- A floor rail under a 42.5 kg motor stand; two of them lie parallel, in the direction in which the wearer's tether may pull.
- Datum: the rail's middle, below the motors' axes. Two 30 mm legs stand on it, 45 mm to one side and 75 mm to the other, each with an M8 thread in its end.
- Rubber feet, 30 mm across and 15 high, with M8 x 20 studs, go underneath near the ends.
- The tether acts 754 mm above the floor. Loose, the stand should bear 150 N before it tips.
- It must also be possible to bolt the stand to the laboratory floor.
- Four a year; light enough to carry.

The tipping limit sets the length. With feet 330 mm from the middle, the stand tips at 42.5 x 9.81 x 330 / 754 = 180 N; at 250 mm it would already go at about 140 N. So the rail is 700 mm long.

I take 40 x 20 mm flat bar in 6061-T6, sawn and drilled. Just before tipping, each rail's end foot carries about 210 N, 255 mm beyond the nearer leg. That is 53 Nm and about 30 MPa at the leg screw's hole, and the end bends about 0.6 mm.

The 20 mm thickness also gives the feet's studs thread over their full length, and sinks the countersunk heads of the leg screws below the underside.

Two 11 mm holes, 560 mm apart, take floor bolts. They lie inside the feet, where a spanner can reach from above. The feet are unscrewed first, so that the rail lies flat on the floor: across their 15 mm gap the bolts would only squash the rubber and bend the bar.

The part in build123d (millimetres):

```python
"""Stand rail. Spreads the feet evenly about the motors, in the direction in which the tether pulls."""

from build123d import *

STAND_CENTRE = (15, 0)
LEG_GRID = (120, 560)
RAIL, RAIL_FEET, RAIL_BOLTS, FLOOR_BOLT = (700, 40, 20), 660, 560, 11  # the rails can also be bolted to the floor
CLEARANCE = {2: 2.4, 3: 3.4, 4: 4.5, 5: 5.5, 6: 6.6, 8: 9}
CSK = {5: 11.2, 6: 13.44, 8: 17.92}  # ISO 10642 heads
SINK = 0.2  # countersunk heads lie so far under the face
UP_FROM = (Align.CENTER, Align.CENTER, Align.MIN)


def lathe(profile):
    """A solid of revolution about Z from (radius, z) corners."""
    with BuildPart() as part:
        with BuildSketch(Plane.XZ):
            Polygon(*profile, align=None)
        revolve(axis=Axis.Z)
    return part.part


def countersink(d, mouth, depth):
    """A hole that goes down from z = 0 under a 90 degree cone."""
    return lathe([(0, 3), (0, -depth), (d / 2, -depth), (d / 2, (d - mouth) / 2), (mouth / 2, 0), (mouth / 2, 3)])


def facing(point, way):
    """The place at a point with its Z along a direction."""
    return Location(Plane(point, z_dir=way))


RAIL_LEGS = [STAND_CENTRE[0] + side * LEG_GRID[0] / 2 for side in (-1, 1)]

with BuildPart() as rail:
    Box(*RAIL, align=UP_FROM)
    for span, d in ((RAIL_FEET, 8), (RAIL_BOLTS, FLOOR_BOLT)):
        with GridLocations(span, 0, 2, 1):
            Hole(d / 2)
    with Locations(*[facing((x, 0, 0), (0, 0, -1)) for x in RAIL_LEGS]):
        add(countersink(CLEARANCE[8], CSK[8] + 2 * SINK, RAIL[2]), mode=Mode.SUBTRACT)

result = rail.part
```
